We need the stationary ring between the housing and the turning table of a clean-room actuator, 3,000 a year. It holds the main bearing and draws particles away from the shaft.

Heights are from the floor of the housing's recess, which is 46 mm in diameter and 2 mm deep. The bearing, 32 mm outside and 7 mm high, stands on that floor; its outer ring must be clamped and held centrally. A 23 mm hub turns inside the ring above the bearing. The table, 45 mm across, has its underside at 14 mm.

The housing has four M2.5 threads, 6 mm deep, at radius 19.5. A groove in the recess floor, midway between two of them and reaching 19.5 mm from the axis, leads to the gear chamber, which needs suction as well. The vacuum fitting is M5, from the side. The bearing pushes sideways with up to 300 N and lifts with 70 N. Fitters read the table's scale against this ring.

The bearing seat, hub gap and outside diameter must be concentric, so the collar is turned from 6061-T6 bar, with those faces cut in one chucking.

The seat is 6.7 mm deep for a 7 mm bearing. The collar therefore stands 0.3 mm off the recess floor, and its four screws always clamp the outer ring. The remaining 1.7 mm in the recess centres it: 300 / (46 x 1.7) = 3.8 MPa.

Above the bearing a room 29 mm in diameter and 3.5 mm high collects the suction. Its 3 mm roof has a 23.4 mm bore, which leaves a 0.2 mm gap round the hub where air is drawn in. The M5 port enters from the side, and a 2 mm duct at radius 18 leads down to the housing's groove.

The top is 0.5 mm below the table. Screw heads sit in 6.5 mm counterbores, and four grooves in the rim serve as index marks.

The model, in CadQuery:

```python
"""Collar. z = 0 is its underside, 0.3 mm above the recess floor.

UPPER_Z, UPPER_TOP, COLLAR_Z and COLLAR_TOP are heights above the housing's underside, which is 32 mm below the recess floor.
"""

import cadquery as cq

M5 = (5, 0.8, 4.2)
CLEAR_M2_5 = 2.9
PORT_THREAD = 5.7  # 4.5 of full thread and the tap's lead
UPPER = (20, 32, 7, 23.8)
UPPER_Z = 32
UPPER_TOP = UPPER_Z + UPPER[2]
NIP = 0.3  # the collar stands this far off the recess floor, so that its screws always clamp the bearing's outer ring
COLLAR_SEAT_D, COLLAR_TOP, COLLAR_R = 46, 45.5, 0.5
COLLAR_D, COLLAR_Z = COLLAR_SEAT_D - 0.03, UPPER_Z + NIP  # it houses the upper bearing and is centred in a recess of the body
COLLAR_H = COLLAR_TOP - COLLAR_Z
INDEX_MARKS, INDEX_W, INDEX_DEPTH = 4, 0.8, 0.4
VACUUM_Z = COLLAR_H - 6  # M5 in the round rim
SUCTION_D, SUCTION_TOP, RUNNING_GAP = 29, COLLAR_H - 3, 0.2
VENT_D = 2
VENT_Y = 18
COLLAR_SCREWS = (19.5, 4, 45)  # radius, count, first angle
COLLAR_CB_D = 5
COLLAR_CB_DEPTH = 6.5
HUB_D = 23

base = cq.Workplane("XY")
top_face = cq.Workplane("XY", origin=(0, 0, COLLAR_H))
port = cq.Workplane("XZ", origin=(0, -COLLAR_D / 2, VACUUM_Z))

collar = base.circle(COLLAR_D / 2).extrude(COLLAR_H).faces(">Z").edges().fillet(COLLAR_R)
for d, top in ((UPPER[1], UPPER_TOP - COLLAR_Z), (SUCTION_D, SUCTION_TOP), (HUB_D + 2 * RUNNING_GAP, COLLAR_H)):
    collar = collar.cut(cq.Workplane("XY").circle(d / 2).extrude(top))

screw_r, screw_count, screw_angle = COLLAR_SCREWS
collar = (
    collar.copyWorkplane(top_face)
    .polarArray(screw_r, screw_angle, 360, screw_count)
    .cboreHole(CLEAR_M2_5, COLLAR_CB_D, COLLAR_CB_DEPTH)
)

marks = (
    cq.Workplane("XY")
    .polarArray(COLLAR_D / 2, 0, 360, INDEX_MARKS)
    .rect(2 * INDEX_DEPTH, INDEX_W)
    .extrude(COLLAR_H)
)
collar = collar.cut(marks)

collar = collar.copyWorkplane(port).circle(M5[0] / 2).cutBlind(-PORT_THREAD)
collar = collar.copyWorkplane(port).circle(M5[2] / 2).cutBlind(-COLLAR_D / 2)
collar = collar.cut(cq.Workplane("XY").center(0, -VENT_Y).circle(VENT_D / 2).extrude(VACUUM_Z))

result = collar
```
